Please design the base that carries a linear axis; 200 a year. It is 1,564 mm long and 140 mm wide, to match its end plates. Datum: middle of the underside, z up, y from either end.

- Machine: DIN 508 M6 T-nuts for 8 mm slots, x = ±39.
- Rails: 15 mm wide, x = ±39, z = 34, parallel; 25 M4 screws each, 60 mm apart, reaching 10.3 mm down.
- Runner blocks on the rails: 34 mm wide, from z = 38.3 up.
- Bearing blocks, both ends, on z = 34, with feet 100 mm wide and 35 mm long in y: M6 at x = ±39, y = 17.5 and 28.5; 4 mm dowels at x = ±46, y = 23. Their keels, 58 mm wide, reach down to z = 5.5.
- A nut housing, 58 mm wide, travels between the rails.
- Carriage: 113 mm wide from z = 62, 140 mm wide above z = 67.5.
- End plates: M5 at x = ±64, z = 61; M6 at x = ±62.5, z = 20.5.
- T-slot sensors outside one wall, z = 51, with three 2.6 mm leads.

Thrust is 1,100 N; an overrun puts 3.6 kN on a block at z = 62.

One constant section carries nearly every interface, so I extrude it in 6063-T6, straighten it to 0.5 mm and saw it.

The rails set the accuracy. Their seats get 0.5 mm of stock and are milled in one setting with two datum edges at x = ±46.5, against which both rails are pushed. The edges carry 1 mm of stock, so they clean up over the whole length despite the bow.

Under the rails and the bearing blocks' feet 11.5 mm of metal takes the M4 and M6 threads. Below it a closed void saves weight, and the screw holes break through into it.

The trough is 61 mm wide beside the nut housing, which leaves 1.5 mm a side. The wall tops, at z = 66, stand 3 mm clear of the carriage sideways and 1.5 mm below its wide part. The floor is 5 mm thick.

Outside each wall a sensor slot opens downward into a duct for the leads. The section is symmetrical, so both walls have it. Further T-slots low in the sides take accessories.

The model, in CadQuery:

```python
"""Base."""

from math import dist
import cadquery as cq

PITCH = {3: 0.5, 4: 0.7, 5: 0.8, 6: 1}
POINT = 0.3  # a 118 degree drill point, in diameters
DOWEL_L = 16
DOWEL_PRESS = 3.98
WIDTH, BASE_L, WALL_H = 140, 1564, 66
HALF, END_Y = WIDTH / 2, BASE_L / 2
BASE_BOW = 0.5  # the profile is straightened sideways to this over its length, so that the nut runs clear in the trough
FLOOR_T, WALL_T = 5, 3.5
WALL_TOP_X = 59.5  # 3 clear of the carriage, for both profiles' tolerances and bow
TROUGH_X = 30.5
SEAT_Z, SEAT_STOCK = 34, 0.5
RIB_X, RIB_Z = 51, 37
GUTTER_Z, VOID_Z = 27, 22.5
SLOT_X, SLOT_MOUTH, SLOT_W, SLOT_LIP, SLOT_H = 39, 8.2, 14.5, 4.5, 11.5
SIDE_SLOT_Z, SIDE_MOUTH, SIDE_W, SIDE_LIP, SIDE_DEPTH = 9, 7, 10.4, 4.5, 10.7  # for accessories, on DIN 557 M6 square nuts
TRACK_Z, TRACK_MOUTH, TRACK_W, TRACK_LIP, TRACK_DEPTH = 51, 5.3, 6.5, 2, 5.5  # the usual T-slot for cylinder sensors, outside each wall
DUCT_Z, TRACK_BACK_T = 39.5, 2.5  # the track opens downward into a duct for the leads
LIP_X, TRACK_X = HALF - TRACK_LIP, HALF - TRACK_DEPTH
UPPER_ROW_Z = 61
END_THREADS = {5: (64, UPPER_ROW_Z), 6: (62.5, 20.5)}  # thread: x, z
END_THREAD_L = 15
RAIL_X = 39
RAIL_W = 15
RAIL_PITCH = 60
RAIL_HOLES = 25
RAIL_YS = [(k - (RAIL_HOLES - 1) / 2) * RAIL_PITCH for k in range(RAIL_HOLES)]
RAIL_SCREWS = [(x, y) for x in (-RAIL_X, RAIL_X) for y in RAIL_YS]
SEAT_X = RAIL_X + RAIL_W / 2  # two datum edges, cut in one setting; a spreader holds both rails against them while they are screwed down
BLOCK_T = 35
BLOCK_PAD_L = BLOCK_T + 1
FOOT_SCREWS = [(x, y) for x in (-RAIL_X, RAIL_X) for y in (17.5, 28.5)]
FOOT_DOWEL_X, FOOT_DOWEL_Y = 46, 23
FOOT_DOWELS = [(-FOOT_DOWEL_X, FOOT_DOWEL_Y), (FOOT_DOWEL_X, FOOT_DOWEL_Y)]
LOW = (True, True, False)


def both_sides(half):
    return half + [(-x, *rest) for x, *rest in reversed(half)]


def slotted_corner(mouth_w, r=0.5):
    """The lower right corner of the base's section, with its two T-slots."""
    mouth, cavity, side_mouth, side_cavity = mouth_w / 2, SLOT_W / 2, SIDE_MOUTH / 2, SIDE_W / 2
    below = [(-mouth, 0), (-mouth, SLOT_LIP), (-cavity, SLOT_LIP), (-cavity, SLOT_H)]
    beside = [(0, -side_mouth), (SIDE_LIP, -side_mouth), (SIDE_LIP, -side_cavity), (SIDE_DEPTH, -side_cavity)]
    return [*((SLOT_X + x, z, r) for x, z in below), *((SLOT_X - x, z, r) for x, z in reversed(below)), (HALF, 0, 1.5),
            *((HALF - x, SIDE_SLOT_Z + z, r) for x, z in beside), *((HALF - x, SIDE_SLOT_Z - z, r) for x, z in reversed(beside))]


INNER_X, BACK_X = HALF - WALL_T, TRACK_X - TRACK_BACK_T
RIB_IN_X = SEAT_X - SEAT_STOCK - BASE_BOW  # both datum edges clean up over the whole length
TRACK = [(HALF, TRACK_Z - TRACK_MOUTH / 2, 0.4), (LIP_X, TRACK_Z - TRACK_MOUTH / 2, 0.25), (LIP_X, DUCT_Z, 0.5), (TRACK_X, DUCT_Z, 0.5),
         (TRACK_X, TRACK_Z + TRACK_W / 2, 0.4), (LIP_X, TRACK_Z + TRACK_W / 2, 0.25), (LIP_X, TRACK_Z + TRACK_MOUTH / 2, 0.25), (HALF, TRACK_Z + TRACK_MOUTH / 2, 0.4)]
BASE_OUTLINE = both_sides([
    *slotted_corner(SLOT_MOUTH), *TRACK, (HALF, WALL_H, 1), (WALL_TOP_X, WALL_H, 1), (WALL_TOP_X, 56, 1), (BACK_X, 53.5, 2), (BACK_X, 37.5, 2), (INNER_X, 34.5, 2),
    (INNER_X, GUTTER_Z, 0.5), (RIB_X, GUTTER_Z, 0.4), (RIB_X, RIB_Z, 0.5), (RIB_IN_X, RIB_Z), (RIB_IN_X, SEAT_Z + SEAT_STOCK),
    (TROUGH_X, SEAT_Z + SEAT_STOCK), (TROUGH_X, 20, 4), (TROUGH_X - 1, 14, 4), (TROUGH_X - 1, FLOOR_T, 0.5)])
BASE_VOID = [(34, 14, 1), (49, 14, 2), (49, 3.5, 1), (56.5, 3.5, 1), (56.5, VOID_Z, 1), (34, VOID_Z, 1)]
BASE_VOIDS = [[(side * x, z, r) for x, z, r in BASE_VOID] for side in (-1, 1)]


def shape(corners):
    """A closed wire on the base's far end, from its (x, z, radius) corners."""
    wire = cq.Wire.makePolygon([cq.Vector(c[0], END_Y, c[1]) for c in corners], close=True)
    for radius in sorted({c[2] for c in corners if len(c) > 2}):
        spots = [(c[0], END_Y, c[1]) for c in corners if c[2:] == (radius,)]
        wire = wire.fillet2D(radius, [v for v in wire.Vertices() if any(dist(v.toTuple(), spot) < 0.001 for spot in spots)])
    return wire


def pair(x, other):
    return [(-x, other), (x, other)]


def at_both_ends(points):
    """Places (x, distance from the base's end) as places on the base."""
    return [(x, end * (END_Y - y)) for end in (-1, 1) for x, y in points]


def turned(profile):
    """A body of revolution about z, from its (radius, z) corners."""
    return cq.Workplane("XZ").polyline(profile).close().revolve(360, (0, 0, 0), (0, 1, 0)).val()


def core(size):
    return round(size - PITCH[size], 1)


def drill_depth(size, thread):
    return thread + 3 * PITCH[size]


def drilled(d, depth):
    return turned([(0, 0), (d / 2, 0), (d / 2, -depth), (0, -depth - POINT * d)])


def tapped(size, thread):
    r, depth = core(size) / 2, drill_depth(size, thread)
    return turned([(0, 0), (size / 2, 0), (size / 2, -thread), (r, -thread), (r, -depth), (0, -depth - POINT * 2 * r)])


def placed(hole, plane, points):
    """The hole's body at each of the points on the plane."""
    return cq.Workplane(plane).pushPoints(points).eachpoint(lambda loc: hole.moved(loc), True)


base = (
    cq.Workplane("XZ", origin=(0, END_Y, 0))
    .newObject([shape(BASE_OUTLINE), *(shape(void) for void in BASE_VOIDS)])
    .toPending()
    .extrude(BASE_L)
)

# Rail seats with their datum edges, and pads for the bearing blocks
seat = cq.Plane((0, 0, SEAT_Z), (1, 0, 0), (0, 0, 1))
base = base.cut(cq.Workplane(seat).box(2 * SEAT_X, BASE_L, RIB_Z - SEAT_Z, centered=LOW))
for y in (-END_Y, END_Y):
    base = base.cut(cq.Workplane("XY", origin=(0, y, SEAT_Z)).box(2 * RIB_X + 2, 2 * BLOCK_PAD_L, RIB_Z - SEAT_Z, centered=LOW))

deck = SEAT_Z - VOID_Z + 1
base = base.cut(cq.Workplane(seat).pushPoints(RAIL_SCREWS).circle(4 / 2).extrude(-deck))
base = base.cut(cq.Workplane(seat).pushPoints(at_both_ends(FOOT_SCREWS)).circle(6 / 2).extrude(-deck))
base = base.cut(placed(drilled(DOWEL_PRESS, DOWEL_L / 2), seat, at_both_ends(FOOT_DOWELS)))
for size, place in END_THREADS.items():
    for end in (-1, 1):
        end_face = cq.Plane((0, end * END_Y, 0), (-end, 0, 0), (0, end, 0))
        base = base.cut(placed(tapped(size, END_THREAD_L), end_face, pair(*place)))

result = base
```
